A cabinet with open gears inside needs closing from below, so that nobody can reach in under it. Its outline is 360 x 636 mm. Along each side runs a rail of 50 x 50 x 5 angle, one leg standing on the outline and the other lying flat, pointing inwards, with its upper face 20 mm above the shop floor. Your part lies on those flat legs. The rails have a root radius of about 7 mm, and the corner posts, 60 x 60 x 5 angle, have one of about 8 mm. It goes in before the upper rails and is never removed. It carries only dirt, grease drips and a dropped spanner. 150 a year.

This is a guard, so a flat sheet is enough: 2 mm DC01, laser-cut to 330 x 606 mm and stitch-welded to the rails. Since it never comes out, screws and tapped holes would be wasted.

The size follows from the angle roots. The sheet stays 15 mm inside the outline on every side. A rail's root ends at 5 + 7 = 12 mm and a post's at 5 + 8 = 13 mm, so the sheet lies flat and doesn't ride up on a radius. It still rests on 35 mm of each rail's 50 mm leg, which leaves room for the stitches.

The corners are rounded to 3 mm. There are no folds and no holes.

The part in FreeCAD (millimetres):

```python
"""Floor."""

import FreeCAD as App
import Part
from FreeCAD import Vector

CAB_W = 360
CAB_D = 636
PANEL_T = 2
FLOOR_EDGE = 15  # the floor clears the rails' roots


def span(size):
    return size if isinstance(size, tuple) else (-size / 2, size / 2)


def block(x, y, z, r=0):
    """A box; each size is (from, to) or a centred width. r rounds its upright edges."""
    (x0, x1), (y0, y1), (z0, z1) = span(x), span(y), span(z)
    box = Part.makeBox(x1 - x0, y1 - y0, z1 - z0, Vector(x0, y0, z0))
    if not r:
        return box
    upright = [e for e in box.Edges if e.BoundBox.ZLength > (z1 - z0) / 2]
    return box.makeFillet(r, upright)


def make_floor():  # shuts the gears in
    return block(CAB_W - 2 * FLOOR_EDGE, CAB_D - 2 * FLOOR_EDGE, (0, PANEL_T), 3)


result = make_floor()
Part.show(result)
```
